In the head of a heat press, this part is both the pivot on which the head turns and the guide for the ram. Heights count down from its top face, to which an 8 mm steel frame floor is fixed. It turns in two bronze bushes of 60 mm bore in a sleeve of 76 mm outside diameter, which spans 5 to 110 mm below that face. The 35 mm ram slides inside it on two bushes, 39 mm outside and 30 mm long. A 12 mm cross pin, 71 mm down, runs through slots in the ram and must not stick out into the sleeve. Clamping pulls the frame upwards with 5 kN, and this part must pass that to the sleeve's lower end. A plate on the ram comes up to 136 mm below the top face. Make 300 a year.

The journal and the ram's bore must share one axis, or the ram wanders off centre as the head turns. So it is one S355 turning, with the 59.92 mm journal and the 39 mm bush seats cut in one chucking, then blackened.

A 76 × 6 mm flange at the foot catches the sleeve's lower end with 0.3 mm of float. Its root sees only 5,000 / (π × 60 × 6) = 4.4 MPa in shear. The whole part is 116.3 mm long and stays clear of the plate below.

The wall is 10.5 mm thick, enough for six M5 threads in the top face on a 25 mm radius. Each screw carries 833 N, or 59 MPa.

The pin's hole is reamed right through for a press fit. It lies 9 mm above the lower ram bush, and the sleeve round it keeps the pin from working out. A 0.5 mm chamfer leads the journal into its bushes.

The model, in FreeCAD:

```python
"""Guide tube.

It stands on its flange: Z = 0 is the foot, and the top face is at Z = 116.3.
HEAD_SLEEVE_Z, KEY_Z and FLOOR_Z are heights above the ground under the press; FLOOR_Z is the top face.
"""

from math import cos, radians, sin

import FreeCAD as App
import Part
from FreeCAD import Vector

JOURNAL = 60
PLAY = 0.08
SLEEVE_D = 76
HEAD_SLEEVE_Z = 806
FLOOR_Z = 916
GUIDE_FLANGE, GUIDE_BOLT_R, KEY_Z = 6, 25, 845
RAM_BUSH_D = 39
GUIDE_Z = HEAD_SLEEVE_Z - 0.3 - GUIDE_FLANGE
PIN_D = 12


def ring(radius, count, start=0):
    angles = [radians(start + i * 360 / count) for i in range(count)]
    return [(radius * cos(a), radius * sin(a)) for a in angles]


def tapped(d, pitch, depth):
    """A blind thread; the drill runs three pitches deeper."""
    drill_d = d - pitch
    drill_depth = depth + 3 * pitch
    return turned([(0, 0), (d / 2, 0), (d / 2, -depth), (drill_d / 2, -depth),
                   (drill_d / 2, -drill_depth), (0, -drill_depth - 0.3 * drill_d)])


def turned(outline):
    """A body of revolution about Z from (radius, z) corners."""
    points = [Vector(r, 0, z) for r, z in outline]
    face = Part.Face(Part.makePolygon(points + points[:1]))
    return face.revolve(Vector(0, 0, 0), Vector(0, 0, 1), 360)


GUIDE_L = FLOOR_Z - GUIDE_Z
GUIDE_OUTLINE = [(SLEEVE_D / 2 - 1, 0), (SLEEVE_D / 2, 1), (SLEEVE_D / 2, GUIDE_FLANGE), ((JOURNAL - PLAY) / 2, GUIDE_FLANGE),
                 ((JOURNAL - PLAY) / 2, GUIDE_L - 0.5), ((JOURNAL - PLAY) / 2 - 0.5, GUIDE_L)]
GUIDE_BOLTS = ring(GUIDE_BOLT_R, 6, 30)

tube = turned([(RAM_BUSH_D / 2, 0), *GUIDE_OUTLINE, (RAM_BUSH_D / 2, GUIDE_L)])

bolt_hole = tapped(5, 0.8, 12)
for x, y in GUIDE_BOLTS:
    tube = tube.cut(bolt_hole.translated(Vector(x, y, GUIDE_L)))

key_hole = Part.makeCylinder(PIN_D / 2, JOURNAL, Vector(-JOURNAL / 2, 0, KEY_Z - GUIDE_Z), Vector(1, 0, 0))

result = tube.cut(key_hole)
Part.show(result)
```
